- Gives the lid of a thin-walled cable bracket something to screw into.
- Datum: the axis of the cable gland in the lid, y toward the back.
- The bracket's side walls are 1 mm stainless sheet, 52 mm apart inside. Its front wall's inner face is at y = −22, its back wall's at y = 76.6 at the top edge, from where that wall slopes down and outward at 45°.
- The lid has six holes for M3 screws at x = ±22.25 and y = −17, 27 and 71. A 1 mm rubber gasket lies under it.
- The gland's nut, 41.6 mm across corners, must turn freely on the datum axis at this level.
- Cables pass through the middle.
- The load is the gasket's squeeze and the screws' pull. IP54.
- Yearly need: 400.

A 1 mm wall edge cannot take an M3 thread, so the screws need a ledge inside the bracket. I make it one U-shaped piece of 2 mm stainless 304, which welds to the bracket's own steel along both sides and the back. Two millimetres give an M3 thread four turns, enough to squeeze a gasket.

The U is 52 mm wide outside and 7.5 mm broad, and open at the front. The nut needs more room than the legs leave, so a 43 mm circle about the gland's axis cuts into them. That gives the nut's corners 0.7 mm all round and leaves 4.5 mm of leg at the narrowest place. The front screws lie clear of the cut. The outline is laser-cut; the six holes are drilled and tapped in a jig.

The part in OpenSCAD (millimetres):

```openscad
// Lid rail.

$fn = 96;
eps = 0.01;

BRACKET_W = 54;
BRACKET_T = 1;
RAIL_W = 7.5;
RAIL_T = 2;
RAIL_RELIEF = 43;
BELLY_Y = -22.5;  // middle line of the bracket's front wall at its top; BACK_Y is the back wall's
BACK_Y = 77;
LID_Y = 27;
LID_PITCH = 44;
LID_SCREW = 3;
RAIL_X = (BRACKET_W - RAIL_W) / 2 - BRACKET_T;
LID_SCREWS = [for (side = [1, -1], k = [-1, 0, 1]) [side * RAIL_X, LID_Y + k * LID_PITCH]];

half = BRACKET_W / 2 - BRACKET_T;
front = BELLY_Y + BRACKET_T / 2;
back = BACK_Y - BRACKET_T / 2 * sqrt(0.5);

module rail() {
    linear_extrude(RAIL_T)
        difference() {
            translate([-half, front])
                square([2 * half, back - front]);
            translate([RAIL_W - half, front - eps])
                square([2 * (half - RAIL_W), back - RAIL_W - front + eps]);
            circle(d = RAIL_RELIEF);
            for (p = LID_SCREWS)
                translate(p)
                    circle(d = LID_SCREW);
        }
}

rail();
```
